A servo motor drives a robot's vertical axis by a toothed belt; its shaft points down. This is the pulley on that shaft. Datum: the shaft's shoulder at z = 0, z toward the free end.
- Shaft: 14 mm across, 26 mm long, with two flats 0.5 mm deep at 90° to each other.
- Belt HTD 5M, 15 mm wide, at z = 10.5 to 25.5. It drives a 36-tooth pulley; reduction 1.5:1.
- A disc screwed to the shaft's end, with a recess that clears that end by 0.5 mm, presses on the pulley's end face and guards the belt's lower edge. The upper edge is this part's task.
- The pulley goes in on the motor's shaft, through a window 50 mm wide.
- Peak torque 3.7 N m in both directions, 3600 rpm.
- 500 a year, no slip allowed.

36 / 1.5 gives 24 teeth, 37.1 mm over the tips. With a flange of 41.9 mm the pulley still passes the 50 mm window.

The belt starts 10.5 mm from the shoulder. An 8.5 mm hub, 24 mm across, and a 1.5 mm flange fill that distance but for 0.5 mm of play. The 16 mm of teeth then end level with the shaft, so the end disc can press the pulley against the shoulder.

Two M4 set screws at 90° go through the hub onto the flats, 5 mm from its end and clear of the teeth. At the flats, 6.5 mm from the axis, 3.7 N m is about 570 N, shared by both screws; the flats stop any slip when the torque reverses. The hub's 5 mm wall gives them their thread.

I turn the blank and bore in 6061-T6, then mill the teeth and tap the screw holes.

The part in CadQuery (millimetres):

```python
"""Lift motor pulley. z = 0 is where the teeth begin, 10 mm from the shaft's shoulder; z points toward the shaft's free end."""

import math
import cadquery as cq

LEAD_IN = 0.5
SHAFT_D = 14
BELT_PITCH = 5
PITCH_LINE = 0.57
GAP_DEPTH, GAP_R, GAP_FLARE, TIP_R = 2.16, 1.56, 7, 0.48  # the HTD 5M groove: a round bottom, flared flanks and rounded tips
RIM_T = 1.5
RIM_H = 2.4
TEETH, WIDTH, BORE, HUB_D, HUB_H = 24, 16, SHAFT_D, 24, 8.5
GRUB_M, GRUB_POINTS, GRUB_FROM_END = 4, [(1, 0), (0, 1)], 5

TIP_RADIUS = TEETH * BELT_PITCH / math.tau - PITCH_LINE


def pulley_blank():
    """A pulley's blank: hub, rim and the cylinder that the teeth are cut from."""
    hub = (
        cq.Workplane("XY", origin=(0, 0, -RIM_T - HUB_H))
        .circle(HUB_D / 2)
        .extrude(HUB_H)
        .faces("<Z")
        .edges()
        .chamfer(LEAD_IN)
    )
    rim = (
        cq.Workplane("XY", origin=(0, 0, -RIM_T))
        .circle(TIP_RADIUS + RIM_H)
        .extrude(RIM_T)
        .edges("%CIRCLE")
        .chamfer(0.3)
    )
    crown = cq.Workplane("XY").circle(TIP_RADIUS).extrude(WIDTH).faces(">Z").edges().chamfer(0.3)
    return (
        crown.union(rim)
        .union(hub)
        .faces(">Z")
        .workplane()
        .hole(BORE)
        .faces("<Z or >Z")
        .edges(cq.selectors.RadiusNthSelector(0))
        .chamfer(LEAD_IN)
    )


def gap_centres():
    """For a gap that opens along x: the centres of its bottom and of the tip on its +y side, and the normal of the flank between them."""
    flare = math.radians(GAP_FLARE)
    along = cq.Vector(math.cos(flare), math.sin(flare))
    normal = cq.Vector(-math.sin(flare), math.cos(flare))
    bottom = cq.Vector(TIP_RADIUS - GAP_DEPTH + GAP_R, 0)
    aside = bottom.dot(normal) + GAP_R + TIP_R
    return bottom, normal * aside + along * math.sqrt((TIP_RADIUS - TIP_R) ** 2 - aside**2), normal


def tooth_gaps():
    bottom, tip, normal = gap_centres()
    root, flank, land = bottom + normal * GAP_R, tip - normal * TIP_R, tip + tip.normalized() * TIP_R
    gap = (
        cq.Workplane("XY")
        .moveTo(bottom.x - GAP_R, 0)
        .threePointArc(bottom + (normal - cq.Vector(1, 0)).normalized() * GAP_R, root)
        .lineTo(flank.x, flank.y)
        .tangentArcPoint(land, relative=False)
        .lineTo(land.x + RIM_H, land.y)
        .lineTo(land.x + RIM_H, 0)
        .mirrorX()
        .extrude(WIDTH)
        .val()
    )
    return cq.Workplane("XY").polarArray(0, 0, 360, TEETH).eachpoint(lambda place: gap.moved(place))


wheel = pulley_blank().cut(tooth_gaps())

# The two set screws
grub_z = -RIM_T - HUB_H + GRUB_FROM_END
for x, y in GRUB_POINTS:
    seat = cq.Plane(origin=(0, 0, grub_z), normal=(x, y, 0))
    wheel = wheel.cut(cq.Workplane(seat).circle(GRUB_M / 2).extrude(HUB_D))

result = wheel
```
